A lift-off net hopper with 2.4 kg of balls stands on this base ring, on top of a ball machine's tower. Take the midpoint between two 14 mm locating domes as datum, with y forward: the domes are at (±66, 0), and four 8 mm magnets at (±100, 222) and (±101, 44) hold the ring down. Four 12 mm tubes, 275 mm (front) and 296 mm long, rise from it at (±92, 253) and (±89, 20), and a sideways push at one tip can reach 35 N before the hopper comes off. The net's front edge is sewn down ahead of the front tubes. Balls must roll inward through the ring, and a plate up to 68 mm wide lies in the way from y −5 to 86. The tower is 244 mm wide, with a half-round front at y 333 and its back at y −20. Rain gets in. 400 a year.

The magnets need steel to pull on, and the push on the tubes decides which. At a front tube's foot, the worst place, the moment is 35 × 275 = 9,600 N mm. The band there is about 42 mm wide, less a 4 mm hole. If one side takes it all, 2.5 mm sheet sees 9,600/(38 × 2.5²/6) = 243 MPa. That is above the yield of S235 and well below the 355 MPa of S355.

I laser-cut the ring flat and weld the tubes on. Its outline stays 3 mm inside the tower's. The opening is 184 mm wide, to let balls roll in, with a rear notch round the plate.

Two 15 mm holes drop over the domes with 0.5 mm of play all round, so the hopper finds its place by hand. The 4 mm hole under each tube lets rain out, and ten 2.5 mm holes along the front take the net's stitches.

The part in OpenSCAD (millimetres):

```openscad
/*
Hopper hoop. Lies on four magnets, over two domes. Rain drains through a hole under each rod, and the net's nose is stitched to the small holes.

Here y runs backward and the midpoint between the domes is at y = 166, so the brief's y is 166 less the y below; z is the height above the court.
*/

$fn = 96;

TOWER_R = 122;
NOSE_Y = -45;
FLANK_Y = 145;
BACK_Y = 186;
BACK_X = 92;
SHELL_TOP = 546;
BACK_ROUND = 12;
RIM_GAP = 4;
BOWL_WALL = 2.1;
BOWL_INSET = 3;
BOWL_TOP = SHELL_TOP + RIM_GAP + BOWL_WALL;
HOOP_Z = BOWL_TOP + 0.5;
HOOP_T = 2.5;
HOOP_TOP = HOOP_Z + HOOP_T;
HOOP_OPENING = [[40, -143, 25], [92, -30, 40], [92, 104, 20], [58, 148, 10], [39, 148, 3], [34, 173, 4]];
STITCHES = [[10, -155], [30, -152], [49, -143], [59, -128], [68, -112]];
DOME_D = 14;
DOMES = [[66, 166], [-66, 166]];
NET_FRONT = [[85.5, -83, HOOP_TOP + 0.5], [192, -146, 804]];  // along the front rod
NET_REAR = [[85.5, 139, HOOP_TOP + 0.5], [192, 270, 804]];  // along the rear rod
NET_NOSE = [45, -156, HOOP_TOP + 0.1];
NET_WIDEST = [285, 762];  // x, z
NET_WIDEST_Y = [-24, 165];
NET_T = 0.5;
SLEEVE_D = 13.2;

function unit(v) = v / norm(v);

// A whole outline from its left half.
function both_sides(half) =
    concat(half, [for (i = [len(half) - 1 : -1 : 0]) [-half[i].x, half[i].y, half[i].z]]);

// The points of a rounded corner p = [x, y, radius] between its neighbours.
function corner_arc(before, p, after, steps = 24) =
    let (
        corner = [p.x, p.y],
        r = p.z,
        a = unit([before.x, before.y] - corner),
        b = unit([after.x, after.y] - corner),
        half = acos(a * b) / 2,
        centre = corner + unit(a + b) * r / sin(half),
        from = corner + a * r / tan(half) - centre,
        start = atan2(from.y, from.x),
        turn = sign(cross(-a, b)) * (180 - 2 * half)
    )
    [for (i = [0 : steps]) let (t = start + turn * i / steps) centre + r * [cos(t), sin(t)]];

// An area inside corners [x, y, radius].
module rounded(corners) {
    n = len(corners);
    polygon([for (k = [0 : n - 1])
        each corner_arc(corners[(k + n - 1) % n], corners[k], corners[(k + 1) % n])]);
}

// The tower's outline, moved inward: a half round nose, flat flanks and bevelled rear corners.
module tower_plan(by = 0) {
    hull() {
        translate([0, NOSE_Y]) circle(r = TOWER_R - by, $fn = 360);
        offset(r = BACK_ROUND - by) offset(delta = -BACK_ROUND)
            polygon([
                [TOWER_R, NOSE_Y], [TOWER_R, FLANK_Y], [BACK_X, BACK_Y],
                [-BACK_X, BACK_Y], [-TOWER_R, FLANK_Y], [-TOWER_R, NOSE_Y]
            ]);
    }
}

function across(p) = [-p.x, p.y, p.z];

// The outward normal of a net panel, from three corners anticlockwise from outside.
function panel_normal(a, b, c) = unit(cross(b - a, c - a));

function widest(y) = [NET_WIDEST[0], y, NET_WIDEST[1]];

// A rod stands in its sleeve just outside the seam of two panels: where it meets the hoop.
function rod_foot(edge, normal_a, normal_b) =
    let (
        way = unit(edge[1] - edge[0]),
        out = unit(normal_a + normal_b),
        slant = out * normal_a,
        start = edge[0] + out * (NET_T * slant + sqrt(pow(SLEEVE_D / 2, 2) - pow(NET_T, 2) * (1 - slant * slant)))
    )
    start - way * (start.z - HOOP_TOP) / way.z;

RODS = [
    rod_foot(NET_FRONT,
        panel_normal(NET_NOSE, NET_FRONT[0], NET_FRONT[1]),  // cheek
        panel_normal(NET_FRONT[0], widest(NET_WIDEST_Y[0]), NET_FRONT[1])),  // shoulder
    rod_foot(NET_REAR,
        panel_normal(NET_REAR[0], NET_REAR[1], widest(NET_WIDEST_Y[1])),  // haunch
        panel_normal(NET_REAR[0], across(NET_REAR[0]), NET_REAR[1]))  // back
];

module holes(d, places) {
    for (p = places) translate([p.x, p.y]) circle(d = d);
}

module hoop() {
    translate([0, 0, HOOP_Z])
        linear_extrude(height = HOOP_T)
            difference() {
                tower_plan(BOWL_INSET);
                rounded(both_sides(HOOP_OPENING));
                holes(DOME_D + 1, DOMES);
                for (side = [0, 1]) mirror([side, 0]) {
                    holes(4, RODS);
                    holes(2.5, STITCHES);
                }
            }
}

hoop();
```
